- Joins an air cylinder's clevis to the lever that works a gripper's jaw.
- Datum: the clevis's outer face, along the pin's axis.
- Clevis: 36 mm wide over two cheeks of 7.8 mm, with 12 mm holes.
- Lever: 20 mm thick, between the cheeks, with a reamed 12 mm hole.
- Beam: part of the gripper's bolted frame. It crosses the pin's line 33 mm outside the datum, on the head's side, with the jaw open or shut.
- Load: 1,870 N from the cylinder, pushing or jammed.
- The lever turns back and forth for each sack, about 400 times an hour.
- The pin must not work its way out, and must come out with hand tools when a cylinder is changed.
- Dusty, indoors. 600 a year.

The holes set the shank at 12 mm, less 0.04 so that it slides in by hand. In double shear it sees 1,870 / (2 x 112) = 8 MPa, and on the lever's bush 1,870 / (12 x 20) = 8 MPa. Bending asks more, 935 x 9 / 168 = 50 MPa. C45 needs no hardening for strength at that. Wear is another matter: the lever is mild steel and turns on the pin 400 times an hour, dry and in dust, where soft steel on soft steel wears and seizes. So I ask the lever's designer to ream its hole to 14 mm instead of 12 and press in a PTFE-lined bush 12 x 14 x 20, which leaves the pin's size as it is. I have the pin nitrocarburised, oxidised and polished instead of zinc-plated, since zinc would rub off in the bush. That also keeps the pin from rusting in.

A head 16 mm across and 3 mm thick stops one end. At the other I choose a groove for a 9 mm snap-on retaining ring. A split pin would need a cross hole and a second machine, while the groove is turned in the same chucking. It begins 36.2 mm from the head, just outside the clevis, so the ring never clamps the cheeks. It is 1.3 mm wide for a ring of 1.1 mm.

The shank runs on to 40 mm, which leaves 2.5 mm behind the groove. A 0.8 mm chamfer helps it into the holes.

To leave the clevis the pin must travel 40 mm, but its head meets the beam after 33 - 3 = 30 mm. So the pin goes in before the beam, and when a cylinder is changed the beam is unbolted first. Hex keys do that.

The model, in OpenSCAD:

```openscad
// Clevis pin.

$fn = 96;

SLIP = 0.02;  // a radius: what comes off a shaft or pilot that slides home
CLEVIS_WIDTH = 36;

// Nitrocarburised, oxidised and polished, since the lever's PTFE-lined bush turns on the shank
CLEVIS_PIN_PROFILE = [
    [0, -3],
    [8 - 0.5, -3],
    [8, -3 + 0.5],
    [8, 0],
    [6 - SLIP, 0],
    [6 - SLIP, CLEVIS_WIDTH + 0.2],
    [4.5, CLEVIS_WIDTH + 0.2],
    [4.5, CLEVIS_WIDTH + 1.5],
    [6 - SLIP, CLEVIS_WIDTH + 1.5],
    [6 - SLIP, CLEVIS_WIDTH + 4 - 0.8],
    [6 - SLIP - 0.8, CLEVIS_WIDTH + 4],
    [0, CLEVIS_WIDTH + 4]
];

// A solid of revolution about Z through (radius, z).
module turned(profile) {
    rotate_extrude()
        polygon(profile);
}

turned(CLEVIS_PIN_PROFILE);
```
